In each arm of a toy quadcopter, one part must hold a small motor and the rotor shaft's two bushes so that their gears stay in mesh. The datum is the rotor axis at the shells' seam, x outward, z up.

The motor, 10 mm across and 20 long, stands shaft down at x -10.5 with its face at z -6.8; a pad presses its top with about 8 N, 1.6 mm off its axis toward the rotor, and its leads come down on the inboard side. The bushes are 4 mm across and 2 long, between a gear hub at z -7.85 and a spacer at 7.05. The shells clamp a 1 mm gap under the seam, with 1.7 mm screws at (-16.6, ±5.8) and a 3.2 mm spigot at (12.8, 0); the pod's floor is open 12.1 mm round the motor and 6.5 mm round the rotor. From z -7 down, the gear cover's rim passes 5.55 mm from the motor's axis on the inboard side. Lift is 0.85 N, tooth force up to 1.9 N; 400,000 a year.

Both axes sit in one nylon moulding, so the 10.5 mm between them comes from a single tool.

A 1 mm plate with three eyes fills the gap between the shells. Six ribs, 9.95 mm across, grip the motor over about 10 mm; they can give a little where a full bore would need a close tolerance. The motor's floor is only a half ring, 0.9 mm thick, on the side where the pad presses. A slit in the sleeve lets the leads out.

The bushes are pressed into 3.91 mm seats in a 6 mm stem, with outer faces at -7.7 and 6.9. That leaves 0.15 mm to hub and to spacer. Lift pushes the lower bush against its shoulder, not out of its seat.

Sleeve and stem are 1.5 to 1.7 mm apart. A 0.7 mm web joins them above and below the plate, so that pad and tooth forces don't spread the gears by bending the plate alone.

The part in CadQuery (millimetres):

```python
"""Motor carrier."""

import math
import cadquery as cq

SPACING = 160
REACH = SPACING / math.sqrt(2)
DRAFT, PLAY = 1, 0.25  # between mouldings
CLEAR = 2
SPIGOT_D = 3.2
EAR_SCREWS = [(96.5, -5.8), (96.5, 5.8)]
NOSE_SCREW = (REACH + 12.8, 0)
MODULE = 0.3
PINION_TEETH = 12
GEAR_TEETH = 58
CENTRES = MODULE * (PINION_TEETH + GEAR_TEETH) / 2
MOTOR_D = 10
MOTOR_Z = -6.8
BUSH_D = 4
BUSH_L = 2
PRESS = 0.05
BUSH_PRESS = 0.09
LEAD_IN = 0.3
CARRIER_T, CARRIER_LOW, CARRIER_TOP = 1, -7.7, 6.9
SLEEVE_D, SLEEVE_TOP, STEM_D, MOTOR_RIBS = 11.6, 4.2, 6, 6
CARRIER_WEB, FLOOR_HOLE = 0.7, 4.6  # between sleeve and stem, and under the motor


def tan(degrees):
    return math.tan(math.radians(degrees))


def post(x, y, root, tip, d, draft=DRAFT):
    """A boss or a core pin along z: d across at its tip, and wider toward its root."""
    height, base = abs(tip - root), cq.Plane((x, y, root), (0.6, 0.8, 0), (0, 0, tip - root))
    if draft:
        solid = cq.Solid.makeCone(d / 2 + height * tan(draft), d / 2, height)
    else:
        solid = cq.Solid.makeCylinder(d / 2, height)
    return cq.Workplane(obj=solid.moved(cq.Location(base)))


def rib(x1, x2, root, tip, t, draft=DRAFT):
    """A rib with round ends from x1 to x2 on the x axis, t thick at its tip."""
    height = abs(tip - root)
    width = t + 2 * height * tan(draft)
    base = cq.Plane(((x1 + x2) / 2, 0, root), (1, 0, 0), (0, 0, tip - root))
    return cq.Workplane(base).slot2D(abs(x2 - x1) + width, width).extrude(height, taper=draft)


def pear(big, small):
    """The outline round a rotor's axis and its motor's."""
    sin = (big - small) / CENTRES
    cos = math.sqrt(1 - sin * sin)
    a, b = (-big * sin, big * cos), (-CENTRES - small * sin, small * cos)
    return (
        cq.Workplane("XY", origin=(0, 0, -CARRIER_T))
        .moveTo(a[0], -a[1])
        .threePointArc((big, 0), a)
        .lineTo(*b)
        .threePointArc((-CENTRES - small, 0), (b[0], -b[1]))
        .close()
    )


# Holds the motor and both bushes, and is clamped between the shells
ears = [(u - REACH, v) for u, v in [*EAR_SCREWS, NOSE_SCREW]]

# for a 1020 motor: a drafted bore with straight ribs that grip
seat = post(-CENTRES, 0, SLEEVE_TOP, MOTOR_Z, MOTOR_D + 0.1, 0.6).cut(
    cq.Workplane("XY", origin=(-CENTRES, 0, MOTOR_Z))
    .polarArray((MOTOR_D - PRESS) / 2 + 0.25, 30, 360, MOTOR_RIBS)
    .rect(0.5, 0.7)
    .extrude(SLEEVE_TOP - MOTOR_Z)
)

carrier = pear(STEM_D / 2 + 0.8, SLEEVE_D / 2 + 0.6).extrude(CARRIER_T)
for ear, hub in zip(ears, (-CENTRES, -CENTRES, 0)):
    dx, dy = ear[0] - hub, ear[1]
    carrier = carrier.union(
        cq.Workplane("XY", origin=((ear[0] + hub) / 2, ear[1] / 2, -CARRIER_T))
        .slot2D(math.hypot(dx, dy) + 4.2, 4.2, math.degrees(math.atan2(dy, dx)))
        .extrude(CARRIER_T)
    )
plate = cq.Workplane("XY", origin=(0, 0, -CARRIER_T))
carrier = (
    carrier.union(plate.pushPoints(ears[-1:]).circle(2.7).extrude(CARRIER_T))
    .cut(plate.pushPoints(ears[-1:]).circle((SPIGOT_D + PLAY) / 2).extrude(CARRIER_T))
    .cut(plate.pushPoints(ears[:-1]).circle(CLEAR / 2).extrude(CARRIER_T))
)

for root, stem_end, sleeve_end in ((0, CARRIER_TOP, SLEEVE_TOP), (-CARRIER_T, CARRIER_LOW, CARRIER_LOW)):
    carrier = carrier.union(post(0, 0, root, stem_end, STEM_D))
    carrier = carrier.union(post(-CENTRES, 0, root, sleeve_end, SLEEVE_D))
    # A web ties the motor's sleeve to the rotor's stem, and so keeps the gears in mesh
    carrier = carrier.union(rib(-CENTRES, 0, root, sleeve_end, CARRIER_WEB))

for end, way in ((CARRIER_TOP, -1), (CARRIER_LOW, 1)):
    carrier = (
        carrier.cut(post(0, 0, end, -CARRIER_T / 2, BUSH_D - 1))
        .cut(post(0, 0, end, end + way * BUSH_L, BUSH_D - BUSH_PRESS, 0))
        .cut(post(0, 0, end, end + way * LEAD_IN, BUSH_D - BUSH_PRESS, 30))
    )

carrier = carrier.cut(seat).cut(post(-CENTRES, 0, SLEEVE_TOP, SLEEVE_TOP - 0.6, MOTOR_D - 0.1, 28))

# the motor's floor is a half ring under the pad, clear of the gear cover's rim
floor = (
    cq.Workplane("XY", origin=(-CENTRES, 0, MOTOR_Z))
    .circle(FLOOR_HOLE / 2)
    .extrude(CARRIER_LOW - MOTOR_Z)
    .moveTo(-SLEEVE_D / 2, 0)
    .rect(SLEEVE_D, 2 * SLEEVE_D)
    .extrude(CARRIER_LOW - MOTOR_Z)
)
carrier = carrier.cut(floor)
carrier = carrier.cut(rib(-CENTRES - 2, -CENTRES - 8, SLEEVE_TOP, 0.8, 2.4, 2))  # slit for the leads

result = carrier
```
